- Carries a complete tape feeder under a robot's deck, so that roller, nip and guide stay in line.
- Datum: mast axis (y = 0), deck underside (depth 0), face toward the tape 15 mm from the tape's middle.
- Deck: three M3 x 10 from above, through 3 mm, at y −44, −14, 14.
- Worm gearmotor on the far face: 6 mm shaft, 18.5 long, at y −19.8, depth 38; M3 at y −10.8 and −43.8, depths 29 and 47. The clutch on the tape's side needs at least 10 mm of shaft.
- Nip arm's pivot: shoulder screw with M5 thread at y 22, depth 25; 50 N, centred 15 mm off the face.
- Tape guide: two M3 at y ±23, depth 11.
- Guide shoe: seats at depth 55, two M3 from below at y −34, −18.
- Drive torque 0.4 N m.
- 30 a year.

Positions between roller, pivot and guide matter most, so all the face holes are milled in one set-up in one 6061-T6 plate. No later alignment is needed.

It is 80 × 55 mm and 6 mm thick. The thickness is a balance. The M3 threads in the top and bottom edges need metal either side, and 6 mm leaves 1.5 mm. The pivot's M5 thread also gets 6 mm of length for its 50 × 15 = 750 N mm of tilt. On the other side, every millimetre costs motor shaft: 18.5 − 6 leaves 12.5 mm for the clutch.

The shaft passes an 8 mm hole, 1 mm clear all round. The motor's four screws have 3.4 mm clearance holes. The edge holes are threaded 8 mm deep, more than the 7 mm the deck screws enter. Those threads follow in a jig after milling.

The model, in build123d:

```python
"""Motor plate. Carries the whole feeder, so that nothing has to be lined up; its inner face, toward the tape, is z = 0.

X is the brief's y. Y is the height above the floor: the deck's underside lies at 84, so the brief's depth is 84 - Y.
"""

from build123d import *

M3_CLEAR = 3.4
DECK_T = 3
BOTTOM_Z = 87
TAPE_T = 0.12
FEED_R = 20
FEED_Z = 46
NIP = 0.25
FEED_Y = -FEED_R - TAPE_T / 2 + NIP
PIVOT_AT = (22, 59)
PLATE_T = 6
PLATE_Y = (-50, 30)
PLATE_Z = (29, BOTTOM_Z - DECK_T)
PLATE_TAP = 8
PLATE_SHAFT_HOLE = 8
PLATE_SCREW_Y, SHOE_SCREW_Y, GUIDE_SCREWS = (-44, -14, 14), (-34, -18), [(-23, 73), (23, 73)]
WORM_HOLES = [(y, z) for y in (-9, 24) for z in (-9, 9)]  # from its shaft, toward its motor


def half_section(points):
    """The (radius, height) outline of a round piece about Z."""
    with BuildSketch(Plane.XZ) as section:
        Polygon(*points, align=None)
    return section.sketch


PITCH = {2.5: 0.45, 3: 0.5, 4: 0.7, 5: 0.8}


def tap_drill_depth(d, depth):
    return depth + 3 * PITCH[d]


def tapped_hole(d, depth):
    """A blind thread from z = 0 down, with its drill's run-out and point."""
    core, floor = (d - PITCH[d]) / 2, -tap_drill_depth(d, depth)
    with BuildPart() as hole:
        revolve(half_section([(0, 0), (d / 2, 0), (d / 2, -depth), (core, -depth), (core, floor), (0, floor - 0.6 * core)]), Axis.Z)
    return hole.part


PLATE_WORM_HOLES = [(FEED_Y - y, FEED_Z + z) for y, z in WORM_HOLES]

with BuildPart() as plate:
    with BuildSketch(), Locations((PLATE_Y[0], PLATE_Z[0])):
        RectangleRounded(PLATE_Y[1] - PLATE_Y[0], PLATE_Z[1] - PLATE_Z[0], 2, align=Align.MIN)
    extrude(amount=PLATE_T)
    for holes, d in (([(FEED_Y, FEED_Z)], PLATE_SHAFT_HOLE), (PLATE_WORM_HOLES, M3_CLEAR), (GUIDE_SCREWS, 3), ([PIVOT_AT], 5)):
        with Locations(*holes):
            Hole(d / 2)
    for ys, edge, turn in ((PLATE_SCREW_Y, PLATE_Z[1], -90), (SHOE_SCREW_Y, PLATE_Z[0], 90)):
        with Locations(*[Pos(y, edge, PLATE_T / 2) * Rot(turn, 0, 0) for y in ys]):
            add(tapped_hole(3, PLATE_TAP), mode=Mode.SUBTRACT)

result = plate.part
```
